- Stands still on a robot's wrist and passes compressed air into a gripper adapter that turns inside it.
- Datum: the wrist's front face, z 0, z toward the tool; mm.
- Wrist: nose 51 across, bore 47. A shaft seal at the bottom of the bore leaves 5.5 free.
- Two M2.5×4 screws come through the nose from opposite sides at z −2.8.
- Tool flange: 40 across, turns up to z 4.
- Adapter: 45 across, from z 4 to 18. Two PTFE seals, 1.8 wide, at z 6.2 and 13.8, run on a 45.2 bore. Air enters between them at z 10.
- Air: 4 bar, from an M3 fitting with a 3 mm thread and an 8 mm hexagon, at 90° to the screws.
- A 3 mm setting pin passes inward below the fitting, at z −2.8.
- Seal drag: 1 N m, at up to 324°/s.
- 400 a year.

The seals need a round, smooth bore that is true to the wrist, so the ring is turned from 6061-T6 with its spigot.

- The spigot is 46.96 mm across and 5.4 mm long. It centres the ring and keeps the shaft seal from creeping out, with 0.1 mm to spare.
- Behind z 3.5 the bore is 41 mm, to clear the flange. In front it is 45.2 mm for the seals, which leaves 0.1 mm round the adapter.
- The outside is 52 mm, so the wall is 3.4 mm. At 4 bar its hoop stress is only about 3 MPa.
- A flat seat for the fitting leaves 2.8 mm of M3 thread.
- A relief, 45.8 mm across, lies round the air hole. As the adapter slides in, its inner seal passes the hole without touching the edge.
- Two tapped holes in the spigot stop the ring from turning. A drag of 1 N m puts about 21 N on each screw.
- A 3.4 mm hole lets the setting pin through.

The model, in OpenSCAD:

```openscad
// Air ring. Stands still on the wrist and feeds air into the adapter that turns in it.

$fn = 192;
eps = 0.1;

FLANGE_X = 65;
NOSE_X = 61;
SEAL_D = 47;
RING_SCREW_X = 58.2;
ISO_D = 40;
ADAPTER_D = 45;
AIR_RING_D = 52;
AIR_RING_L = 16;
AIR_LEVEL = 6;

SPIGOT_L = 5.4;
SHOULDER_Z = 3.5;
CHAMFER = 0.3;

PORT_Y = AIR_RING_D / 2 - 0.3;
PORT_Z = FLANGE_X + AIR_LEVEL - NOSE_X;
PORT_SEAT_D = 10;
PORT_D = 3;
PORT_DEPTH = 5;
PORT_RELIEF = [ADAPTER_D + 0.8, PORT_Z - 1.8, PORT_Z + 1.8];  // the inner seal passes the port without touching its edge

SCREW_Z = RING_SCREW_X - NOSE_X;
SCREW_D = 2.5;
SCREW_DEPTH = 4.5;
PIN_CLEARANCE = 3.4;

module ring() {
    spigot_r = (SEAL_D - 0.04) / 2;
    ring_r = AIR_RING_D / 2;
    iso_r = (ISO_D + 1) / 2;
    adapter_r = (ADAPTER_D + 0.2) / 2;
    relief_r = PORT_RELIEF[0] / 2;

    rotate_extrude()
        polygon([
            // outside
            [spigot_r - CHAMFER, -SPIGOT_L],
            [spigot_r, -SPIGOT_L + CHAMFER],
            [spigot_r, 0],
            [ring_r - CHAMFER, 0],
            [ring_r, CHAMFER],
            [ring_r, AIR_RING_L - CHAMFER],
            [ring_r - CHAMFER, AIR_RING_L],
            // bore
            [adapter_r + CHAMFER, AIR_RING_L],
            [adapter_r, AIR_RING_L - CHAMFER],
            [adapter_r, PORT_RELIEF[2] + CHAMFER],
            [relief_r, PORT_RELIEF[2]],
            [relief_r, PORT_RELIEF[1]],
            [adapter_r, PORT_RELIEF[1] - CHAMFER],
            [adapter_r, SHOULDER_Z],
            [iso_r + CHAMFER, SHOULDER_Z],
            [iso_r, SHOULDER_Z - CHAMFER],
            [iso_r, -SPIGOT_L + CHAMFER],
            [iso_r + CHAMFER, -SPIGOT_L]
        ]);
}

difference() {
    ring();

    // port seat
    translate([0, PORT_Y, PORT_Z])
        rotate([-90, 0, 0])
            cylinder(d = PORT_SEAT_D, h = 1);

    // air port
    translate([0, PORT_Y - PORT_DEPTH, PORT_Z])
        rotate([-90, 0, 0])
            cylinder(d = PORT_D, h = PORT_DEPTH + eps);

    // way for the J6 setting pin
    translate([0, ISO_D / 2, SCREW_Z])
        rotate([-90, 0, 0])
            cylinder(d = PIN_CLEARANCE, h = (SEAL_D - ISO_D) / 2 + eps);

    // screws
    for (way = [1, -1])
        translate([way * (SEAL_D / 2 - SCREW_DEPTH), 0, SCREW_Z])
            rotate([0, way * 90, 0])
                cylinder(d = SCREW_D, h = SCREW_DEPTH + eps);
}
```
